Please design the cabinet door for the left half of a cart's rear end, 12 a year. It is hinged at its outer edge and opened by hand.

Distances in mm, leftward from the centre line and up from the floor. The opening spans 387 to 1,648 and 170 to 576. It is 15 deep, with a stop frame behind it that reaches 16 in behind the door's edges. The door closes flush. A seal stuck inside it works best squeezed to 12 or 13.

It carries, on M6 screws (the lock on M4):
- hinges, holes at 1,623.5; heights 266, 310, 432, 476
- lock at (470, 372), body 23 × 123, screws 144 apart
- headlight behind the door at (628, 440), face 114 × 118, screws 126 × 130 apart
- lamp and stop-button plate at (1,436, 455), with fittings behind it 214 × 107, screws 248 × 120 apart

Indoor use, some knocks.

A long door hung from one short edge needs stiffness without weight. I fold it from 2.5 mm DC01 sheet into a shallow pan of 1,255 × 400 mm, which leaves a 3 mm gap all round.

The folded edges are 15 mm deep in all. They reach the stop frame just as the face comes flush, so the frame backs the door on every side. Inside, 15 − 2.5 = 12.5 mm remains for the seal, within its working range. A flat sheet of this size would twist when pulled at the lock. The pan's corners stay open, so the four folds don't collide and need no welding.

All openings are laser cut before folding: 222 × 114 mm for the lamp and stop button, 114 × 118 mm for the headlight, 24 × 124 mm for the lock. They have 6 mm corner radii. The screw holes are plain clearance holes, as the sheet is too thin for threads. Paint protects it.

The model, in OpenSCAD:

```openscad
// Left door, lying on its back: leftward from the centre line is -x, up from the floor is y, and its face is z = 0.

$fn = 96;
eps = 0.01;

SKIN_T = 15;
DOOR_X = [390, 1645];
DOOR_Z = [173, 573];
DOOR_T = 2.5;
DOOR_GAP = 3;
DOOR_W = DOOR_X[1] - DOOR_X[0];
DOOR_H = DOOR_Z[1] - DOOR_Z[0];
DOOR_MID = [(DOOR_X[0] + DOOR_X[1]) / 2, (DOOR_Z[0] + DOOR_Z[1]) / 2];
HINGE_Z = [288, 454];
HINGE_HOLES = [23, 22];
HINGE_X = DOOR_X[1] + DOOR_GAP / 2;
LOCK_AT = [470, 372];
LOCK_CUT = [24, 124];
LOCK_SCREWS = 72;
SIGNAL_AT = [1436, 455];
SIGNAL_SCREWS = [248, 120];
SIGNAL_CUT = [222, 114];
LIGHT_AT = [628, 440];
LIGHT_WINDOW = [114, 118];
LIGHT_SCREWS = [126, 130];
CLEAR_M4 = 4.5;
CLEAR_M6 = 6.6;
CUT_R = 6;

function corners(size, at = [0, 0]) =
    [for (s = [[-1, -1], [1, -1], [1, 1], [-1, 1]])
        [at[0] + s[0] * size[0] / 2, at[1] + s[1] * size[1] / 2]];

function hinge_screws() =
    [for (z = HINGE_Z, s = [1, -1]) [HINGE_X - HINGE_HOLES[0], z + s * HINGE_HOLES[1]]];

module bore(places, d, depth) {
    for (p = places)
        translate([p[0], p[1], -depth - eps])
            cylinder(d = d, h = depth + 2 * eps);
}

module window(at, size) {
    translate([at[0], at[1], -DOOR_T - eps])
        linear_extrude(DOOR_T + 2 * eps)
            offset(r = CUT_R)
                square([size[0] - 2 * CUT_R, size[1] - 2 * CUT_R], center = true);
}

// Area under a bend of radius r at each end of the flat.
module arch(flat, r, bottom) {
    hull() {
        for (s = [-1, 1])
            translate([s * flat / 2, -2 * DOOR_T])
                circle(r);
        translate([-flat / 2 - r, bottom])
            square([flat + 2 * r, -2 * DOOR_T - bottom]);
    }
}

// Section of the bent sheet: a leg, the flat and a leg.
module pan(flat) {
    difference() {
        arch(flat, 2 * DOOR_T, -SKIN_T);
        arch(flat, DOOR_T, -SKIN_T - 1);
    }
}

// A folded door with its cut-outs, hinged on the right.
module door_body() {
    flat_w = DOOR_W - 4 * DOOR_T;
    flat_h = DOOR_H - 4 * DOOR_T;

    difference() {
        translate([DOOR_MID[0], DOOR_MID[1], 0]) {
            rotate([90, 0, 0])
                linear_extrude(flat_h, center = true)
                    pan(flat_w);
            rotate([90, 0, 90])
                linear_extrude(flat_w, center = true)
                    pan(flat_h);
        }

        window(SIGNAL_AT, SIGNAL_CUT);
        window(LIGHT_AT, LIGHT_WINDOW);
        window(LOCK_AT, LOCK_CUT);

        bore(concat(corners(SIGNAL_SCREWS, SIGNAL_AT), hinge_screws()), CLEAR_M6, DOOR_T);
        bore(corners(LIGHT_SCREWS, LIGHT_AT), CLEAR_M6, DOOR_T);
        bore([for (s = [1, -1]) [LOCK_AT[0], LOCK_AT[1] + s * LOCK_SCREWS]], CLEAR_M4, DOOR_T);
    }
}

mirror([1, 0, 0])
    door_body();
```
